Cabinet doors turn on shoulder screws, and each screw needs a fixed point behind the cabinet's 4 mm steel front. Measured from the screw's axis, the rear face of that sheet is 7 mm forward. The screw has an M5 thread 8 mm long below a 6 mm shoulder, and its shoulder must seat square on a flat face. That face lies 1.6 mm from the door's end and 1.4 mm inside the opening; the rail beyond the opening's edge is 33 mm high. When someone leans on an open door, one of these points carries up to 125 N downward and 85 N sideways. Each cabinet has six of these points, 4800 a year.

What counts is a full thread and a square face, held firmly to the sheet. A small block cut from 10 mm S235 plate gives both: the 8 mm thread is fully engaged, and the rolled face is flat enough for the shoulder.

The block is 40 mm wide and 16 mm deep. Its long edge butts against the sheet, so the M5 axis falls 7 mm behind it and the weld is 40 mm long. With such loads only 7 mm from the weld, strength is no issue; the width mainly keeps the block from tilting while it is tacked.

The two rear corners are rounded to 4 mm, as hands reach past them into the cabinet. Laser cutting suits 4800 a year, since many nest in one plate. Only the outline is cut so: in 10 mm plate a laser would leave the thread's 4.2 mm hole tapered and hard-edged, so that hole is drilled and then tapped.

The part in CadQuery (millimetres):

```python
"""Pivot lug."""

import cadquery as cq

DECK_T = 4
DOOR_DEPTH = 22
PIVOT_IN = DOOR_DEPTH / 2
PIVOT_LUG = (40, 16, 10)
PIVOT_THREAD = (5, 8)


def pivot_lug_blank():
    width, length, thick = PIVOT_LUG
    return (
        cq.Workplane("XY", origin=(0, DECK_T - PIVOT_IN, -thick))
        .box(width, length, thick, centered=(True, False, False))
        .edges("|Z and >Y")
        .fillet(4)
    )


result = (
    pivot_lug_blank()
    .faces(">Z")
    .workplane(origin=(0, 0, 0))
    .hole(PIVOT_THREAD[0], PIVOT_LUG[2])
)
```
